This bar is the foot on which a crusher jaw's stack of wear dies stands. Measure depth outward from the jaw's flat seat, and height from the line of three M36 bolts. A ledge on the jaw lies 45 mm below that line and reaches out 30 mm. Above the line, the die's end starts 35 mm up at the seat and rises at 20 degrees as it comes outward; the slope ends 65 mm out.

The dies push down with about 100 kN from clamping and weight. The bolts sit at the middle and 330 mm to either side. They have square heads, 55 mm wide and 22 mm high, which nobody can reach with a spanner once rock has packed round them. The foot must not shift as the dies are tightened from above. The seat is at least 1220 mm long, and we need 48 bars a year.

Since the dies are tightened from above, this end should be a fixed stop. The bar therefore lies flat on the seat, with no gap left to draw it in, and flat on the ledge. 100 kN over 1220 x 30 mm of ledge is under 3 MPa.

Its upper flank follows the die at 20 degrees, so the section grows from 80 mm high at the seat to 103 mm at the front. That slope holds the die's end against the seat. In return it pushes the bar outward with 100 x tan 20° = 36 kN, or 12 kN a bolt, which is little for an M36.

At 62 mm thick the bar stays within the depth of that slope. Slots 56 mm wide and 22 mm deep cross it at the 39 mm bolt holes; they hold the square heads and sink them flush. I mill it from C45 flat bar and have it phosphated.

CAD program (build123d, mm):

```python
"""Lower wedge."""

import math
from build123d import *

DOVETAIL = 20
CLAMP_HALF = 35
CLAMP_T = 62
JAW_BOLT_Y = (-330, 0, 330)
JAW_BOLT_SEAT = 40
JAW_HOLE = 39
JAW_HEAD = 55
JAW_SLOT = JAW_HEAD + 1
LEDGE = 45
FACE_HALF = 610
Y = Vector(0, 1, 0)
Z = Vector(0, 0, 1)
CUT = Mode.SUBTRACT
STANDING = (Align.CENTER, Align.CENTER, Align.MIN)


def swung(point, angle, origin=(0, 0)):
    """A point (x, z) turned from x toward z, then counted from origin."""
    c, s = math.cos(math.radians(angle)), math.sin(math.radians(angle))
    return (origin[0] + point[0] * c - point[1] * s, origin[1] + point[0] * s + point[1] * c)


def spot(point, y=0):
    return (point[0], y, point[1])


def facing(point, way):
    """The place of a round part whose z points that way."""
    way = Vector(way)
    return Plane(point, x_dir=Z.cross(way) if way.Y else Y, z_dir=way).location


def flare(x):
    """Height of the upper flank above the line of the bolts, at x from the seat."""
    return CLAMP_HALF + x * math.tan(math.radians(DOVETAIL))


def outline(*corners, r=0):
    """A closed sketch through corners (x, y) or (x, y, radius); r rounds those that name no radius."""
    with BuildSketch(mode=Mode.PRIVATE) as flat:
        Polygon(*[corner[:2] for corner in corners], align=None)
        for corner in corners:
            if radius := corner[2] if len(corner) > 2 else r:
                fillet(flat.vertices().sort_by_distance((*corner[:2], 0))[0], radius)
    return flat.sketch


def across(sketch, y0, y1, mode=Mode.ADD):
    """Extrudes a side view from y0 to y1."""
    extrude(Plane.XZ.offset(-y0) * sketch, amount=y1 - y0, dir=Y, mode=mode)


section = outline((0, -LEDGE), (CLAMP_T, -LEDGE), (CLAMP_T, flare(CLAMP_T)), (0, flare(0)))
half = FACE_HALF
bolts = JAW_BOLT_Y
bolt_z = 0
angle = 0

with BuildPart() as wedge:
    across(section, -half, half)
    with Locations(*[facing((JAW_BOLT_SEAT, y, bolt_z), spot(swung((1, 0), angle))) for y in bolts]):
        Cylinder(JAW_HOLE / 2, 4 * CLAMP_T, mode=CUT)
        Box(JAW_SLOT, 4 * CLAMP_T, CLAMP_T, align=STANDING, mode=CUT)  # the slot keeps the square head from turning

result = wedge.part
```
